A cassette platform rises and sinks through the asher's deck, and no finger may get between them. Design the wall that lines this well on all sides but the robot's.

Origin: the axis of the cassette's wafers on the table's top, x towards the robot. The platform's corners are (105, ±125), (−40, ±125) and (−120, ±70). It is 8 mm thick, and its underside sinks to 70 mm. The play may be 3 mm. The deck's opening has the same 3 mm, and its underside is at 275 mm.

On the robot's side a flat gate of 1.5 mm 304 sheet, 259 mm wide, closes the well at x = 108. At x = −123 a block on the table offers an M5 thread, 12.5 mm up. The lift's flange, 16 mm high with its screws, sticks out under the well to y = −160.

The wall carries only its own weight. Air flows down past it in a cleanroom. 48 a year.

The wall has to follow five sides of the platform at 3 mm, over the whole travel below the deck. One strip of 1.5 mm 304 does it with four folds and no seam between them. It is laser cut, folded, welded to the gate along its two free edges, and passivated.

Its sides line up with those of the deck's opening, so there is no ledge along them where a fingertip could be caught. The top ends at 274.5 mm, 0.5 mm under the deck. The bottom ends at 63 mm, 7 mm below the platform's lowest position.

Below that the wall stays open, because the lift's flange passes underneath. Only a tongue 100 mm wide runs down to the table at the rear. One 5.5 mm hole in it, 12.5 mm up, takes the screw into the block.

The outline is symmetrical about x, so the left and right wells use the same piece.

The part in OpenSCAD (millimetres):

```openscad
// Lines a well flush with the deck's edge over the whole travel, so that no finger gets between platform and deck.

$fn = 96;
eps = 0.01;

CLEARANCE = 5.5;  // for an M5 screw
FRAME_TOP = 750;
TABLE_T = 12;
TABLE_Z = FRAME_TOP + TABLE_T;
SHEET = 1.5;
CONSOLE_T = 3;
DECK_Z = 1040;
FIXING_BLOCK = 25;
WAFER_D = 200;
WELL_GAP = 3;
// a well's wall ends so far above the table, and stands on a tongue
WELL_FOOT = 63;
WELL_TONGUE = 100;
PLATFORM_HALF = 125;
PLATFORM_NOSE = WAFER_D / 2 + 5;
PLATFORM_TAIL = 120;

WELL_NOSE = PLATFORM_NOSE + WELL_GAP;
WELL_TAIL = PLATFORM_TAIL + WELL_GAP;
WELL_H = DECK_Z - CONSOLE_T - 0.5 - TABLE_Z;

// The six-sided outline of a platform, grown on all sides.
module well_outline(grow = 0, nose = PLATFORM_NOSE) {
    half = [
        [nose + grow, PLATFORM_HALF + grow],
        [-40 - 0.3 * grow, PLATFORM_HALF + grow],
        [-PLATFORM_TAIL - grow, 70 + grow / 2]
    ];
    polygon(concat(half, [for (i = [2:-1:0]) [half[i][0], -half[i][1]]]));
}

// Folded sheet around the well, open at the nose; r is the inside bend radius.
module folded(t, r) {
    past = 10;  // the outline runs on beyond the nose, where the sheet is cut off
    difference() {
        offset(r = r + t) offset(delta = -r) well_outline(WELL_GAP, PLATFORM_NOSE + past);
        offset(r = r) offset(delta = -r) well_outline(WELL_GAP, PLATFORM_NOSE + past);
        translate([WELL_NOSE, -PLATFORM_HALF - past])
            square([2 * past, 2 * (PLATFORM_HALF + past)]);
    }
}

module tongue() {
    linear_extrude(WELL_FOOT + eps)
        intersection() {
            folded(SHEET, SHEET);
            translate([-WELL_TAIL - 2 * SHEET, -WELL_TONGUE / 2])
                square([4 * SHEET, WELL_TONGUE]);
        }
}

module well_wall() {
    difference() {
        union() {
            translate([0, 0, WELL_FOOT])
                linear_extrude(WELL_H - WELL_FOOT)
                    folded(SHEET, SHEET);
            tongue();
        }
        // Clearance hole for the screw into the fixing block
        translate([-WELL_TAIL - SHEET - eps, 0, FIXING_BLOCK / 2])
            rotate([0, 90, 0])
                cylinder(d = CLEARANCE, h = SHEET + 2 * eps);
    }
}

well_wall();
```
